Top cover between the two side covers of a transport robot, taken off whenever the battery is changed. Lengths count from the axle, rearward positive; heights from the floor.

The side covers' edges stand 149 from the centre line. Their outline rises at the nose, slopes back at 40 degrees from a knee near 340 up, runs level at 463 from -103 to 130, then falls at 52 degrees. At the front a panel with its face at -245 has a tongue, 4 set back, that ends 316 up. Two hooks, glued inside this cover at ±100, catch behind it.

Four M5 standoffs end 458 up, at ±120 and -35 or 75. Two feet 10 high, glued under the top at ±62 and 61, stand on the deck, 448 up, and take the blow on the stop button. Four posts with 16 mm heads come up at ±120 and -85 or 15. A console on top takes M4 screws from below at ±38 and -52 or 14; its stop button's contacts, 43 across corners, hang through at 61. A rear tower, 200 wide, starts at 118. The bridge behind it is 419 high and 160 wide. 100 a year, indoors.

The outline bends in one direction only, so this cover needs no vacuum-forming tool. A flat blank of 4 mm ABS is laser-cut with all its holes but the front two for the posts, then bent hot over a form at three lines: the knee with a 36 mm outside radius, and front and rear of the top with 12 mm. Those two holes end 0.3 mm from the front bend, where the heat would draw them out of round, so they are bored after bending, in a jig that locates on the standoffs' holes.

It is 294 wide, which leaves 2 mm to each side cover. The front edge ends at 308, so it laps 8 mm over the panel's tongue; with the two hooks behind the tongue it needs no screws there. The underside of the top lies at 458 and rests on the four standoffs and the two feet. The tail's outer edge stops at 422; its end is square to the sheet, so the inner edge hangs at 419.5. That is only 0.5 above the bridge's top, but the tail passes 21 to each side of the bridge.

The posts pass through 17 mm holes, half a millimetre clear all round. A 52 mm hole lets the stop button's contacts through with the console. The tower's opening is 202 wide and open to the rear, so the hood lifts straight off while the tower stays; an arm 46 wide remains on each side.

The model, in build123d:

```python
"""Hood."""

import math
from build123d import *

CLEAR = {3: 3.4, 4: 4.5, 5: 5.5, 6: 6.6, 8: 9, 10: 11}
LOAD_Y = -35
LOAD_PITCH = (240, 100)
LOAD_POST_HOLE = 17
NOSE_Y, KNEE_Z, KNEE_R, SLOPE, TOP_Z = -251, 339, 40, 40, 463
BROW_Y = NOSE_Y + (TOP_Z - KNEE_Z) / math.tan(math.radians(SLOPE))
NAPE_Y, BACK_SLOPE, BACK_Y = 130, 52, 165
HEM_Z = 178
HOOD_HALF, HOOD_T, HOOD_Y, HOOD_Z, SEAM_Z, HOOD_BROW_R = 147, 4, -245, 462, 308, 12
HOOD_TAIL_Z = 422
TOWER_HALF = 100
TOWER_FRONT_Y = 118
TOWER_BACK_Y = 234
STOP_Y = 61


def tan(a):
    return math.tan(math.radians(a))


def grid(a, b, at=(0, 0)):
    return [(at[0] + i * a / 2, at[1] + j * b / 2) for i in (1, -1) for j in (1, -1)]


def both(points):
    return [(s * p[0], *p[1:]) for s in (1, -1) for p in points]


CONSOLE_HOLES = both([(38, -52), (38, 14)])
HOOD_HOLES, LOAD_HOLES = grid(240, 110, (0, 20)), grid(*LOAD_PITCH, (0, LOAD_Y))
CUT = Mode.SUBTRACT


def outline(*corners):
    """A polygon; a third number rounds that corner."""
    if sum(a[0] * b[1] - a[1] * b[0] for a, b in zip(corners, corners[1:] + corners[:1])) < 0:
        corners = corners[::-1]
    with BuildSketch(mode=Mode.PRIVATE) as shape:
        Polygon(*[c[:2] for c in corners], align=None)
        for c in corners:
            if len(c) > 2 and c[2]:
                fillet(shape.vertices().sort_by_distance((c[0], c[1], 0))[0], c[2])
    return shape.sketch


def inset(points, depths):
    """A run of straights, each moved to its right by its own depth."""
    ways = [(Vector(*b[:2]) - Vector(*a[:2])).normalized() for a, b in zip(points, points[1:])]
    rights = [Vector(w.Y, -w.X) for w in ways]
    out = [Vector(*points[0][:2]) + rights[0] * depths[0]]
    for p, a, b, da, db in zip(points[1:], rights, rights[1:], depths, depths[1:]):
        det = a.X * b.Y - a.Y * b.X
        out.append(Vector(*p[:2]) + Vector(da * b.Y - db * a.Y, db * a.X - da * b.X) / det)
    out.append(Vector(*points[-1][:2]) + rights[-1] * depths[-1])
    return [(v.X, v.Y) for v in out]


def folded(points, t):
    """The section of a sheet whose outside runs clockwise through points, each corner with its outer radius."""
    inner = [(*q, p[2] - t) if len(p) > 2 else q for p, q in zip(points, inset(points, [t] * (len(points) - 1)))]
    return outline(*points, *inner[::-1])


def window(x0, x1, y0, y1, r=0, mode=CUT):
    with Locations(((x0 + x1) / 2, (y0 + y1) / 2)):
        RectangleRounded(abs(x1 - x0), abs(y1 - y0), r, mode=mode) if r else Rectangle(abs(x1 - x0), abs(y1 - y0), mode=mode)


def cheek_line(front=0, rest=0, low=HEM_Z - 20):
    """The side covers' outline in y and z, set in by front along nose and slope, and by rest elsewhere."""
    line = inset([(NOSE_Y, low), (NOSE_Y, KNEE_Z), (BROW_Y, TOP_Z), (NAPE_Y, TOP_Z), (BACK_Y, TOP_Z - (BACK_Y - NAPE_Y) * tan(BACK_SLOPE)), (BACK_Y, low)], [front, front, rest, rest, rest])
    line[1] += (KNEE_R - front,)
    return line


nose, knee, brow, nape = cheek_line(HOOD_Y - NOSE_Y - 2, TOP_Z - HOOD_Z)[:4]
knee_z = knee[1] - (knee[0] - HOOD_Y) * tan(SLOPE)
with BuildPart() as hood:
    with BuildSketch(Plane.YZ):
        add(folded([(HOOD_Y, SEAM_Z), (HOOD_Y, knee_z, KNEE_R - 4), (*brow, HOOD_BROW_R), (*nape, HOOD_BROW_R), (nape[0] + (HOOD_Z - HOOD_TAIL_Z) / tan(BACK_SLOPE), HOOD_TAIL_Z)], HOOD_T))
    extrude(amount=HOOD_HALF, both=True)
    with BuildSketch(Plane.XY.offset(HOOD_Z)):
        window(-TOWER_HALF - 1, TOWER_HALF + 1, TOWER_FRONT_Y - 1, TOWER_BACK_Y, 4, Mode.ADD)
        with Locations((0, STOP_Y)):
            Circle(26)
        with Locations(*HOOD_HOLES):
            Circle(CLEAR[5] / 2)
        with Locations(*CONSOLE_HOLES):
            Circle(CLEAR[4] / 2)
        with Locations(*LOAD_HOLES):
            Circle(LOAD_POST_HOLE / 2)
    extrude(amount=-60, mode=CUT)

result = hood.part
```
